- Top strip of the right-hand foot of a tabletop cooker; it carries the leg that holds one end of a tilting head.
- Datum: x inward from the foot's outer face, y rearward from the leg's front edge, z up from the worktop.
- The leg stands on it at x 0 to 25, y 0 to 230. The leg's outer side plate, 1.5 mm thick and flush with x = 0, runs down through the strip into the foot.
- Two rubber feet, 25 mm across and 25 high, on M5 studs at x = 20, y = 25 and 575.
- A deck joins at x = 40 from y = 190 back to its rear skirt at y = 607, with its top at z = 26.5.
- Side plates under both long edges are cut to follow your profile.
- Room: y from -50 to 650.
- About 110 N on each rubber foot; spray water, and hands that wipe.
- 500 a year.

The strip is washed and wiped daily, so it is 304 stainless, 1.5 mm, laser cut and bent. It is 40 mm wide, from the outer face to the deck. Its top lies at 26.5 mm, which puts the underside on the 25 mm rubber feet.

Three bends make the profile. At the rear a skirt drops 24 mm, in line with the deck's. At the front the strip slopes down over 22 mm to a low nose and turns down again, so a cloth runs off it and no raw end faces the cook. Both skirts stop 2.5 mm above the worktop, which leaves the load on the rubber.

A notch 1.5 mm deep and 228 mm long in the outer edge lets the leg's side plate pass through, so the leg is welded to the foot's side as well as to its top. The outside rim is broken by 0.3 mm for the hand.

CAD program (OpenSCAD, mm):

```openscad
// Right foot. Here x runs outward from the strip's middle, so the outer face is at x = 20; y and z are the brief's.

$fn = 96;

SHEET = 1.5;
EDGE_BREAK = 0.3;  // on the cut edges that a wiping hand meets
RAIL_W = 40;
PAD_H = 25;
FOOT_Z = PAD_H + SHEET;
SKIRT_Z = FOOT_Z - 24;
NOSE_Z = SKIRT_Z + 11;
TOE_Y = -23;
TOE_ROOT = -1;
REAR_Y = TOE_Y + 630;
LEG_L = 230;
BEND_R = 2 * SHEET;  // outside of the bends
RUNOUT = 10;  // the outline runs on below the skirts

// Extrudes a (y, z) section along x, centred on the strip's middle.
module across(width) {
    rotate([90, 0, 90])
        linear_extrude(width, center = true)
            children();
}

// Filled side view of the foot, the given depth below its outside.
module outline(depth = 0) {
    offset(r = BEND_R - depth)
        offset(delta = -BEND_R)
            polygon([
                [TOE_Y, SKIRT_Z - RUNOUT],
                [TOE_Y, NOSE_Z],
                [TOE_ROOT, FOOT_Z],
                [REAR_Y, FOOT_Z],
                [REAR_Y, SKIRT_Z - RUNOUT]
            ]);
}

// Levels the skirts and breaks the outer edges of their ends.
module skirt_trim() {
    polygon([
        [TOE_Y + EDGE_BREAK, SKIRT_Z],
        [TOE_Y + EDGE_BREAK - PAD_H, SKIRT_Z + PAD_H],
        [REAR_Y - EDGE_BREAK + PAD_H, SKIRT_Z + PAD_H],
        [REAR_Y - EDGE_BREAK, SKIRT_Z]
    ]);
}

// Cutter for a side plate, centred on the outside of the sheet, with a flare that breaks the top edges.
module notch(length) {
    flare = 2 * EDGE_BREAK;
    cube([2 * SHEET, length, 4 * SHEET], center = true);
    translate([0, 0, -EDGE_BREAK])
        hull() {
            linear_extrude(flare / 2)
                square([2 * SHEET, length], center = true);
            translate([0, 0, flare])
                linear_extrude(flare)
                    square([2 * SHEET + 2 * flare, length + 2 * flare], center = true);
        }
}

// A foot's top, from the sloped toe to the heel; the side plates of its upright pass through notches.
module foot(width, notches, upright) {
    difference() {
        intersection() {
            hull() {
                across(width - 2 * EDGE_BREAK) outline();
                across(width) outline(EDGE_BREAK);
            }
            across(width + 2) skirt_trim();
        }
        across(width + 2) outline(SHEET);
        for (s = notches)
            translate([s * width / 2, upright / 2, FOOT_Z])
                notch(upright - 2);
    }
}

foot(RAIL_W, [1], LEG_L);
```
